- A balance's moulded ABS lid has a 25 mm hole in the middle of its dome. This part closes it, so that no draft reaches the pan, and finishes the lid's top.
- Round the hole, from its axis: a flat seat in a recess 31.4 mm in diameter and 2.4 mm deep. The web under the seat is 2 mm thick.
- Below the web there is free air for at least 5 mm.
- It must stay in when the lid is lifted, turned over or wiped. There is no other load.
- It is fitted once, by hand, from above, without tools or glue.
- Room temperature, 15 to 30 °C; 3,000 a year.

Hand fitting without glue calls for a press fit that forgives the scatter of two mouldings. I mould the disc in ABS like the lid, so both grow alike with temperature.

The head is 31 mm across and 2.4 mm thick: 0.2 mm clear all round in the recess, and level with its rim. Below it a hollow spigot, 24.4 mm in diameter and 2.5 mm long, passes through the web.

The spigot itself is 0.3 mm clear of the hole's wall. Six small ribs do the gripping. At the root they stand 0.1 mm into the wall and crush; at the tip they are 0.05 mm clear, so the disc starts easily and tightens as it goes down. A plain cylinder with the same interference would need much more force.

The spigot's wall is 1.8 mm; a solid spigot would leave a deep sink mark on top. The edge gate must be trimmed flush.

The model, in CadQuery:

```python
"""Lid disc."""

import cadquery as cq

DISC_D = 31
FILL_HOLE = 25
DISC_CRUSH = 0.1

disc = cq.Workplane("XY").circle(DISC_D / 2).extrude(2.4)

# spigot with six crush ribs
spigot = (
    cq.Workplane("XY")
    .circle(FILL_HOLE / 2 - 0.3)
    .circle(FILL_HOLE / 2 - 2.1)
    .extrude(-2.5)
)
rib = cq.Solid.makeCone(0.45, 0.6, 2.5, pnt=cq.Vector(0, 0, -2.5))
ribs = (
    cq.Workplane("XY")
    .polarArray(FILL_HOLE / 2 + DISC_CRUSH - 0.6, 0, 360, 6)
    .eachpoint(lambda loc: rib.moved(loc))
)

result = disc.union(spigot).union(ribs)
```
